Background: a white sideboard without handles. This door closes its left bay and is opened with the fingertips from above.

Datum: the cabinet's left end and the bottom board's upper face.

- Space: the drawer fronts start at 555 mm across; the top's underside is at 565 mm.
- The top's front edge lies 18 mm ahead of the door's rear face and should be flush with the door.
- A rail stands 3 mm behind the door, from height 505 up.
- Two bought hinges, centred 23.5 mm across, at heights 84 and 451. Each cup needs a 35 mm bore, 13 mm deep, and two 3.5 mm screws 48 mm apart, 6 mm further in.
- Fingertips need about 20 mm of height and 15 mm of depth.
- The bottom board's front edge may rise 2 mm over the years.
- 3,000 a year, in heated rooms.

Fingers have to get behind a door that stands only 3 mm from the rail, so the upper edge decides the shape. The door stops 24 mm below the top. Its rear edge is bevelled by 14 mm, and a recess 13 mm deep and 22 mm high is routed behind it. That gives 13 + 3 = 16 mm of room and leaves an upright lip, 5 mm thick, to pull on. The recess stops 20 mm short of each end, so only the bevel cuts into the door's side edges.

MDF, 18 mm thick, ends flush with the top and routs cleanly for lacquer. The 13 mm cup bores leave 5 mm in front of them.

At 550 × 537 mm the door keeps 3 mm to the drawer fronts and 4 mm to the bottom, twice the expected rise. The front edges have a 1.5 mm radius to hold the lacquer.

CAD program (FreeCAD, mm):

```python
"""Left door."""

import FreeCAD as App
import Part
from FreeCAD import Vector

LEFT = -1
FRONT_T = 18
FRONT_R = 1.5
FRONT_W = 550
FRONT_H = 163
CHANNEL = 24
GRIP = 14
RECESS_L, RECESS_H, RECESS_D, RECESS_CORNER, RECESS_R = FRONT_W - 40, 22, 13, 12, 5  # finger recess behind the bevel
DRAWER_PITCH = FRONT_H + CHANNEL
DOOR_H = 3 * DRAWER_PITCH - CHANNEL
PILOT_35 = 2.5
PILOT_DEPTH = 12
CUP_D = 35
CUP_DEPTH = 13
CUP_EDGE = 21.5
CUP_SCREWS = 48
CUP_SCREW_OFFSET = 6
HINGE_Z = (80, DOOR_H - 90)


def edges_at_y(shape, y):
    return [e for e in shape.Edges if all(abs(v.Y - y) < 1e-4 for v in e.Vertexes)]


def finger_recess():
    recess = Part.makeBox(RECESS_L, RECESS_D, 2 * RECESS_H, Vector(-RECESS_L / 2, -RECESS_D, -RECESS_H))
    corners = [e for e in recess.Edges if abs(e.Vertexes[0].Y - e.Vertexes[-1].Y) > 1e-4]
    recess = recess.makeFillet(RECESS_CORNER, corners)
    return recess.makeFillet(RECESS_R, edges_at_y(recess, -RECESS_D))


def front(height):
    """Behind its upper edge a front is bevelled, and recessed to leave an upright lip; the origin is at the foot of its rear face."""
    x = -FRONT_W / 2
    profile = Part.makePolygon([
        Vector(x, -FRONT_T, 0),
        Vector(x, 0, 0),
        Vector(x, 0, height - GRIP),
        Vector(x, -GRIP, height),
        Vector(x, -FRONT_T, height),
        Vector(x, -FRONT_T, 0),
    ])
    body = Part.Face(profile).extrude(Vector(FRONT_W, 0, 0))
    body = body.makeFillet(FRONT_R, edges_at_y(body, -FRONT_T))
    return body.cut(finger_recess().translated(Vector(0, 0, height)))


hand = LEFT

cup = FRONT_W / 2 - CUP_EDGE
inward = Vector(0, -1, 0)
holes = [Part.makeCylinder(CUP_D / 2, CUP_DEPTH, Vector(hand * cup, 0, z), inward) for z in HINGE_Z]
holes += [
    Part.makeCylinder(
        PILOT_35 / 2,
        PILOT_DEPTH + 1,
        Vector(hand * (cup - CUP_SCREW_OFFSET), 0, z + n * CUP_SCREWS / 2),
        inward,
    )
    for z in HINGE_Z
    for n in (-1, 1)
]
door = front(DOOR_H).cut(holes)

result = door
Part.show(result)
```
